Design the conductor that takes 15 A from a wire clamp to one pin of a plug-in relay. Take the socket's axis and the panel face as datum. The 3.5 mm clamp screw stands at (4.8, 17.9) and presses at height 11.9, with a steel nut beneath; the housing window there is 7.1 × 6.9 mm, with a 5.6 mm gap running in from it toward the axis and a 2.9 mm slot running out from it to y = 22.8. The 2.36 mm pin comes down at (3.34, 8.06) to height 13.1, through a roof at 22.6. It should be gripped with about 12 N in all and released many times. A post supports the conductor under the pin at height 8.2. Ribs of 1 mm stand on the planes x = 0 and x = y, and above height 12 a round wall lies 11.3 mm from the axis. The yearly number is 400,000, in cabinet air.

Conducting and springing in one piece points to three-quarter-hard brass, 0.8 mm thick, stamped in a progressive die and nickel plated.

The pad is 7 × 6.8 mm with a 3.7 mm hole. A leg 5.5 mm wide drops to the run, which lies on the post. Two leaves rise from it to a 1.75 mm throat, so the pin opens each by about 0.3 mm. They are 11.2 mm long from heel to throat. At 6 N each, the heel sees 6 × 11.2/0.35 = 190 MPa, about half of yield. Flared tips lead the pin in.

The leaves narrow from 3.3 mm at the root to 2.2 mm at the tip. This evens the stress and clears the round wall, which full-width leaves would hit. The neck beside the receptacle is 2.1 mm² but only 0.8 mm long. A 2.8 mm tongue, turned down at the pad's outer end, enters the housing's slot.

CAD program (OpenSCAD, mm):

```openscad
// Inner contact right.

$fn = 96;
eps = 0.01;

HEIGHT = 24.6;
PLAY = 0.1;
FLOOR_Z = 11.8;
SCREW_Y = 17.9;
PITCH = 9.6;
PIN_CIRCLE = 17.45;
PIN_ANGLE = 22.5;
PIN_NEAR = PIN_CIRCLE / 2 * sin(PIN_ANGLE);
PIN_FAR = PIN_CIRCLE / 2 * cos(PIN_ANGLE);
ROOF = 2;
SLACK = 0.2;
ROOF_Z = HEIGHT - ROOF;
STRIP_T = 0.8;
BEND_R = 0.65;
CORNER_R = 0.3;
PAD_W = 7;
PAD_L = 6.8;
PAD_HOLE = 3.7;
PAD_Z = FLOOR_Z + PLAY;
TONGUE_W = 2.8;
TONGUE_H = 2.6;
NECK_W = 2.6;
NECK_L = 0.8;
INNER_LEG_W = PITCH - 2 * PIN_NEAR + NECK_W;
LEG_Y = 13;
LEG_DROP = 2.9;
LEAF_LEAN = 6.1;
LEAF_FLARE = 13;
THROAT = 1.75;
LEAF_Z = ROOF_Z - 2 * SLACK;
// From the pin's axis toward the hub, and toward the run
LEAF_SIDE = 1.1;
LEAF_ROOT = 2.2;
LEAF_EDGE = [[LEAF_ROOT, 9.9], [1.4, 11.8], [LEAF_SIDE, LEAF_Z]];
RUN_Z = PAD_Z - LEG_DROP - STRIP_T;
LEG_FOOT_Y = LEG_Y - STRIP_T / 2 - BEND_R;
TONGUE_Y = SCREW_Y + PAD_L / 2 + BEND_R + STRIP_T;

// Corners of the middle line of one leaf, across the receptacle: heel, throat, tip.
function leaf_line() =
    let (radius = BEND_R + STRIP_T / 2,
         heel = [NECK_W / 2 + radius * tan((90 + LEAF_LEAN) / 2), RUN_Z + STRIP_T / 2],
         throat_x = (THROAT + STRIP_T) / 2,
         throat = [throat_x, heel.y + (heel.x - throat_x) / tan(LEAF_LEAN)])
    [heel, throat, [throat_x + (LEAF_Z - throat.y) * tan(LEAF_FLARE), LEAF_Z]];

// The flat run of the strip, from the foot of its leg round the receptacle and back.
function run_outline() =
    let (neck = NECK_W / 2, clear = LEAF_ROOT + NECK_L,
         x = PIN_NEAR, y = PIN_FAR, far = (PITCH + INNER_LEG_W) / 2)
    [[x - neck, LEG_FOOT_Y], [x - neck, y - LEAF_SIDE], [x + neck, y - LEAF_SIDE],
     [x + neck, y + clear], [far, y + clear], [far, LEG_FOOT_Y]];

function unit(v) = v / norm(v);
function left(v) = [-v.y, v.x];

// A line with rounded corners, shifted to its left by d; the radius is that of the unshifted line.
function rounded_line(corners, radius, d) =
    let (last = len(corners) - 1)
    [
        corners[0] + d * left(unit(corners[1] - corners[0])),
        for (i = [1 : last - 1])
            let (a = unit(corners[i] - corners[i - 1]),
                 b = unit(corners[i + 1] - corners[i]),
                 turn = atan2(cross(a, b), a * b),
                 s = sign(turn),
                 centre = corners[i] - a * radius * tan(abs(turn) / 2) + s * radius * left(a),
                 steps = ceil($fn * abs(turn) / 360))
            for (k = [0 : steps])
                let (heading = atan2(a.y, a.x) + turn * k / steps)
                centre + (d - s * radius) * [-sin(heading), cos(heading)],
        corners[last] + d * left(unit(corners[last] - corners[last - 1]))
    ];

// Sheet bent along the corners of its middle line, centred on its width.
module bent(corners, width) {
    radius = BEND_R + STRIP_T / 2;
    right_side = rounded_line(corners, radius, -STRIP_T / 2);
    left_side = rounded_line(corners, radius, STRIP_T / 2);
    linear_extrude(width, center = true)
        polygon(concat(right_side, [for (i = [len(left_side) - 1 : -1 : 0]) left_side[i]]));
}

run = run_outline();
pad_x = (run[0].x + run[5].x) / 2;
leg_w = run[5].x - run[0].x;
pad_z = PAD_Z - STRIP_T / 2;
run_z = RUN_Z + STRIP_T / 2;
leaf = leaf_line();
tongue_y = TONGUE_Y - STRIP_T / 2;

module side() {
    translate([pad_x, 0, 0]) rotate([90, 0, 90]) children();
}

difference() {
    union() {
        translate([0, 0, RUN_Z])
            linear_extrude(STRIP_T)
                polygon(run);

        translate([pad_x, SCREW_Y, PAD_Z - STRIP_T])
            linear_extrude(STRIP_T)
                offset(r = CORNER_R) offset(delta = -CORNER_R)
                    square([PAD_W, PAD_L], center = true);

        // Leg
        side()
            bent([[LEG_FOOT_Y - PLAY, run_z], [LEG_Y, run_z], [LEG_Y, pad_z], [SCREW_Y, pad_z]], leg_w);

        // Pair of leaves
        translate([PIN_NEAR, PIN_FAR + (LEAF_ROOT - LEAF_SIDE) / 2, 0])
            rotate([90, 0, 0])
                bent(concat([for (i = [2 : -1 : 0]) [-leaf[i].x, leaf[i].y]], leaf), LEAF_ROOT + LEAF_SIDE);

        // Tongue
        side()
            bent([[SCREW_Y, pad_z], [tongue_y, pad_z], [tongue_y, PAD_Z - TONGUE_H]], TONGUE_W);
    }

    // The leaves narrow toward their tips, which evens their stress and clears the boss's wall
    translate([PIN_NEAR, PIN_FAR, 0])
        rotate([90, 0, 90])
            linear_extrude(2 * PIN_NEAR, center = true)
                polygon(concat(LEAF_EDGE, [
                    [LEAF_SIDE, ROOF_Z],
                    [LEAF_ROOT + eps, ROOF_Z],
                    [LEAF_ROOT + eps, LEAF_EDGE[0].y]
                ]));

    translate([pad_x, SCREW_Y, PAD_Z - STRIP_T - eps])
        cylinder(r = PAD_HOLE / 2, h = STRIP_T + 2 * eps);
}
```
